Each time a 400 V isolator opens under load, an arc burns at the ends of its moving contacts. Small plates beside the break must draw the arc away from the contacts and split it. Design one plate; four stand in a row at each of six breaks.

The datum is the middle of a pole. The moving contacts are a pair of copper bars, together 11 mm thick, whose ends lie 28 mm out. They travel 20 mm sideways, square through the plates. The chamber's end wall is 38 mm out.

Two insulating cheeks, 1.5 mm thick with inner faces 34.2 mm apart, hold the plates. Each plate has a slot of 6.2 x 1.7 mm in either cheek, centred 28 mm out. Cheeks and plates go as one pack between housing walls 39 mm apart, and the plates must not fall out during assembly.

The current is 144 A, at times 187 A. We use 3,600 a year.

An arc is drawn toward iron, so the plate is plain magnetic steel: 1.5 mm DC01, laser cut, tumbled and zinc plated against rust.

It is 34.2 mm wide and reaches from 20 to 36 mm out, 2 mm short of the chamber's wall. A notch 14 mm wide lets the 11 mm pair of contacts through with 1.5 mm on each side. The notch runs straight to 29.5 mm, just past the contacts' ends, and then narrows in a vee to 33 mm. The iron closing in on both sides pulls the arc into the vee, off the copper. Behind it, 3 mm of steel joins the two legs and closes the magnetic path.

A tab 6 mm wide on each side passes through its cheek. Its end is spread to 7.5 mm, wider than the 6.2 mm slot, so the pack holds together without screws or glue near the arc. The heads are 0.8 mm high, which makes the plate 38.8 mm over all and leaves 0.1 mm to each housing wall.

The part in CadQuery (millimetres):

```python
"""Arc splitter, drawn with its heads already spread. It is cut with plain tabs, 6 wide and 2.5 long, which pass through the cheeks' slots."""

import cadquery as cq

SKIN = 1.5  # thickness of the plate, and of each cheek
PLAY = 0.2  # between the housing walls, over both heads together
SHELL = (128, 110, 22.5)
SHELL_WALL = 3
SHELL_FLOOR = SHELL[2] - SHELL_WALL
SPLITTER_Y, SPLITTER_NOTCH = (20, 36), (14, 29.5, 33)  # notch: width, where its vee begins and ends
SPLITTER_TAB = 6
SPLITTER_HEAD = (7.5, 0.8)

CHEEK_Z = SHELL_FLOOR - PLAY / 2 - SPLITTER_HEAD[1] - SKIN  # the cheeks' inner faces
head = SPLITTER_HEAD

(low, high), (notch, vee, root), half, middle = SPLITTER_Y, SPLITTER_NOTCH, CHEEK_Z, sum(SPLITTER_Y) / 2
tab_x = half + SKIN / 2
head_x = half + SKIN + head[1] / 2

result = (
    cq.Workplane("XY")
    .polyline([(-half, low), (-notch / 2, low), (-notch / 2, vee), (0, root), (notch / 2, vee), (notch / 2, low), (half, low), (half, high), (-half, high)])
    .close()
    .extrude(SKIN / 2, both=True)
    .pushPoints([(-tab_x, middle), (tab_x, middle)])
    .rect(SKIN, SPLITTER_TAB)
    .extrude(SKIN / 2, both=True)
    .pushPoints([(-head_x, middle), (head_x, middle)])
    .rect(head[1], head[0])
    .extrude(SKIN / 2, both=True)
)
```
